- The fixed magnetic pole of a small solenoid. It attracts the armature, stops it, and houses its return spring.
- Datum: inner face of the yoke's leg; x inward along the bore.
- Bobbin bore: 5.4 mm, from x 0 inward. The bobbin is 7.1 mm outside, and its end bears on the leg.
- Yoke leg: 1.5 mm thick, with a 5.6 mm hole; it must take the axial thrust of the blow. A rib of the case stands at x -2.8.
- Armature: 5.2 mm in diameter, its face at x 8.8 at rest; it travels 2.8 mm.
- Return spring round the striker: 2.8 mm outside, 4.9 mm when solid, pressing on the armature's face. It must be 8.8 mm long at rest.
- Striker: a 1.8 mm pin fixed to the armature, running out through the pole.
- 300,000 a year.

When the armature has closed the gap, the spring still needs more than its solid 4.9 mm. It has to disappear into the pole, so the pole is hollow: a 3 mm pocket, 6 mm deep. That gives the spring 8.8 mm at rest and 6.0 mm at the end of the stroke.

Beyond the pocket a 2 mm bore lets the striker through. The face that remains round the pocket is a flat ring 0.9 mm wide, and it stops the armature after 2.8 mm.

The body is 5.45 mm in diameter, a press fit in the bobbin, and slips through the yoke. A 7 mm flange, 1.2 mm thick, seats on the outside of the leg and sets the pole's depth. It ends 0.1 mm before the rib, which keeps the pole from backing out. The blow drives the pole outward, so the flange can't pass it to the leg: the press fit hands it to the bobbin, whose end bears on the leg. Should that grip slip, the rib catches the flange after 0.1 mm.

A round, stepped and hollow piece suits cold heading in C10C. It is pierced, knurled for grip, annealed to restore its magnetic softness, and zinc plated.

The model, in OpenSCAD:

```openscad
// Pole. z runs outward from the face that stops the armature: z 0 is the brief's x 6.0.
// YOKE, BOBBIN_X and GAP_X are places in the case, where x runs outward and the leg's inner face is at -4.25.

$fn = 96;

YOKE_T = 1.5;
YOKE_R = 2;
YOKE = [[-19.9, 39.3], [-19.9, 52.45, YOKE_R], [-3.5, 52.45, YOKE_R], [-3.5, 39.3]];
BORE = 5.4;
BOBBIN_L = 19.2;
BOBBIN_END = 1;
ARMATURE_L = 9.4;
STROKE = 2.8;
POLE_D = BORE + 0.05;
POLE_FLANGE = [7, 1.2];
POLE_BORES = [3, 2];
POLE_POCKET = 6;
BOBBIN_X = YOKE[2][0] - YOKE_T / 2 - BOBBIN_L;
GAP_X = BOBBIN_X + BOBBIN_END + ARMATURE_L;
POLE_L = YOKE[2][0] + YOKE_T / 2 - GAP_X - STROKE;

r = POLE_D / 2;
flange = POLE_FLANGE[0] / 2;
pocket = POLE_BORES[0] / 2;
bore = POLE_BORES[1] / 2;
top = POLE_L + POLE_FLANGE[1];
round_r = 0.3;

// Points of a quarter circle about c, counterclockwise from angle start.
function quarter(c, radius, start, n = $fn / 4) =
    [for (i = [0 : n]) c + radius * [cos(start + 90 * i / n), sin(start + 90 * i / n)]];

// Revolves a half section (radius, z) about z.
module lathe(points) {
    rotate_extrude() polygon(points);
}

module pole() {
    lathe(concat(
        [[pocket, 0]],
        quarter([r - round_r, round_r], round_r, -90),
        [[r, POLE_L], [flange, POLE_L]],
        quarter([flange - round_r, top - round_r], round_r, 0),
        [[bore, top], [bore, POLE_POCKET], [pocket, POLE_POCKET]]
    ));
}

pole();
```
